Each side window of a machine cabin stands on a horizontal aluminium rail between two steel posts. This part joins one end of the rail to its post.

Interfaces, measured from the post's face that looks along the rail:
- The post is a 63.5 mm square tube with 6 mm corner radii. The rail's inner side lies 1.35 mm inside the post's outer face.
- The rail starts 44.5 mm from the post. It has two M5 threads at 53.5 and 67.5 mm, on a level line 13.5 mm below its top.
- A removable inner cover is drawn off along the rail, with its edge 8.65 mm inside the rail's inner side; nothing may stand in its path.
- Glass and rail weigh 18 kg, shared by two of these parts.
- The rail must come off with a hand tool from inside the cabin.
- 160 pieces a year, painted with the frame.

Half of 18 kg is about 90 N, acting some 60 mm from the post. A plate on edge carries that easily: 6.35 mm thick and 30 mm high, it sees 90 × 60.5 / 952 = 5.7 MPa at the root. I laser cut it from mild steel, so that it can be welded to the post.

The cover limits what may stand inward. The 6.35 mm plate takes M5 countersinks whole, so the heads lie flush and 2.3 mm remain to the cover's edge. Standing heads would block its way out.

At 76 mm long it leaves 8.5 mm beyond the outer hole. The free corners are rounded to 4 mm. The root stays square; most of it lies over the post's corner radius, which opens a groove of up to about 2 mm for the weld to fill.

The part in build123d (millimetres):

```python
"""Sill tab."""

from collections import namedtuple
from build123d import *

X, Y, Z = Vector(1, 0, 0), Vector(0, 1, 0), Vector(0, 0, 1)
STANDING = (Align.CENTER, Align.CENTER, Align.MIN)
CORE = {3: 2.5, 4: 3.3, 5: 4.2, 6: 5, 8: 6.8, 10: 8.5, 14: 13, 20: 17.5}
CLEAR = {3: 3.4, 4: 4.5, 5: 5.5, 6: 6.6, 8: 9}
FRAME = 641  # outer faces of the tubes
UPRIGHT = 63.5
UP_IN = FRAME - UPRIGHT
STRAP_T = 6.35
SILL_SCREW_Y = (510, 524)
Bore = namedtuple("Bore", "at along d depth through thread head sink fit", defaults=(True, 0, None, 0, False))


def countersunk(at, along, m, depth):
    return Bore(Vector(at), along, CLEAR[m], depth, sink=2.24 * m)


def at(origin, z=Z, x=None):
    if x is None:
        x = Y if abs(z.X) > 0.9 else X
    return Location(Plane(origin, x_dir=x, z_dir=z))


def block(x0, x1, y0, y1, z0, z1, mode=Mode.ADD):
    with Locations(((x0 + x1) / 2, (y0 + y1) / 2, (z0 + z1) / 2)):
        Box(abs(x1 - x0), abs(y1 - y0), abs(z1 - z0), mode=mode)


def rod(d, length, start=(0, 0, 0), along=Z, mode=Mode.ADD):
    with Locations(at(start, along)):
        Cylinder(d / 2, length, align=STANDING, mode=mode)


def drill(holes):
    for hole in holes:
        rod(hole.d, hole.thread or hole.depth, hole.at, hole.along, Mode.SUBTRACT)
        if hole.thread and not hole.through:
            rod(CORE[hole.d], hole.depth, hole.at, hole.along, Mode.SUBTRACT)
        if hole.head:
            rod(*hole.head, hole.at, hole.along, Mode.SUBTRACT)
        if hole.sink:
            with Locations(at(hole.at, hole.along)):
                Cone(hole.sink / 2, hole.d / 2 - 0.2, (hole.sink - hole.d) / 2 + 0.2, align=STANDING, mode=Mode.SUBTRACT)


SILL_TAB_HOLES = [countersunk((UP_IN - y, 0, 0), Z, 5, STRAP_T) for y in SILL_SCREW_Y]
length = 76
height = 30
t = STRAP_T
holes = SILL_TAB_HOLES

with BuildPart() as tab:
    block(0, length, -height / 2, height / 2, 0, t)
    fillet(tab.edges().filter_by(Axis.Z).group_by(Axis.X)[-1], 4)
    drill(holes)

result = tab.part
```
